- Closes the cable hand holes in the flat back of a tractor's arch.
- Datum: the arch's centreline at its feet; (across, up) in mm, all mirrored.
- Hand holes: 90 at (580, 330), 70 at (483, 770), 60 at (0, 945).
- The arch's back runs through (300, 859), (377, 782), (446, 0), (765, 0), (765, 172), (562, 877), (400, 1009).
- M6 nuts in it: (714, 280), (685, 380), (640, 540), (594, 700), (545, 866), (470, 930), (394, 992), (438, 280), (427, 405), (416, 530), (405, 655), (392, 790), (345, 840), (110, 992).
- M16 bolts of class 10.9 at (153, 892) clamp a steel plate over it, 620 x 70 about (0, 905), welded to the brace between two arches. Inside the arch's back, 4 thick, a sleeve of 28 supports it round each bolt.
- Other covers hide the legs up to 229.
- Rain, washing, branches; hands touch its rim.
- 120 a year.

It sits at the top of a tall machine and carries no load but the clamping of two bolts, so weight counts. In 2 mm 5052 it weighs about 2.5 kg; in steel of that thickness it would be 7.4.

One flat, arch-shaped sheet covers all five hand holes. Its edge follows the arch's back, and its legs end at 240, just above the neighbouring covers, so that it comes off without them. Being flat, it needs no bends, and the laser cuts it with 28 clearance holes for M6. That many screws hold a thin sheet down between them against spray. Along the crown's lower edge, where they stand 690 apart, the bolted steel plate does it.

Two 17.5 holes let the M16 bolts through. The sheet is clamped under their plate, so the plate has to come off first, and the brace with it. A bolt tightened to 100 kN presses on a ring of about 36 by 17.5, or 780 mm². That is about 130 N/mm², and 5052-H32 yields at 160. The rim is chamfered on the router before powder coating, because coating pulls thin on a sharp edge and people touch it. The chamfer is 0.5 on both faces, since hands hold both when the sheet comes off, and leaves 1 mm of plain edge between. Cut straight, the legs would end in sharp corners, the outer ones of 74 degrees, so those four corners have a radius of 5.

The part in CadQuery (millimetres):

```python
"""Arch cover. x across, y up the arch; the origin lies 180 above the arch's feet, so y is 180 less than the brief's height."""

import cadquery as cq

CLEAR = {3: 3.4, 4: 4.5, 5: 5.5, 6: 6.6, 8: 9, 10: 11, 12: 13.5, 16: 17.5, 20: 21}  # ISO 273 clearance holes
ARCH_COVER_T = 2
RIM_CHAMFER, LEG_CORNER_R = 0.5, 5  # hands touch the rim, and coating pulls thin on a sharp edge
ARCH_FOOT_U = -180
OUTER_BAND = [(765, ARCH_FOOT_U), (765, -8), (562, 697), (400, 829), (0, 829)]
INNER_BAND = [(0, 679), (300, 679), (377, 602), (446, ARCH_FOOT_U)]
ARCH_COVER_SCREWS = [(714, 100), (685, 200), (640, 360), (594, 520), (545, 686), (470, 750), (394, 812), (438, 100), (427, 225), (416, 350), (405, 475), (392, 610), (345, 660), (110, 812)]
TIE_BOLT = (153, 712)


def both_sides(points):
    """Half an outline, followed by its mirror image about x = 0."""
    return [*points, *[(-x, y) for x, y in reversed(points) if x]]


def pairs(points):
    """Points and their mirror images about x = 0."""
    return [(side * x, y) for side in (1, -1) for x, y in points]


corners = [*INNER_BAND[1:-1], (425, 60), (745, 60), *OUTER_BAND[2:-1]]

cover = (
    cq.Workplane("XY")
    .polyline(both_sides(corners))
    .close()
    .extrude(ARCH_COVER_T / 2, both=True)
    .edges("|Z")
    .edges("<Y")
    .fillet(LEG_CORNER_R)
    .faces("|Z")
    .edges()
    .chamfer(RIM_CHAMFER)  # the rim, on both faces
)

cover = (
    cover.faces(">Z")
    .workplane(origin=(0, 0, 0))
    .pushPoints(pairs(ARCH_COVER_SCREWS))
    .hole(CLEAR[6])
    .pushPoints(pairs([TIE_BOLT]))
    .hole(CLEAR[16])
)

result = cover
```
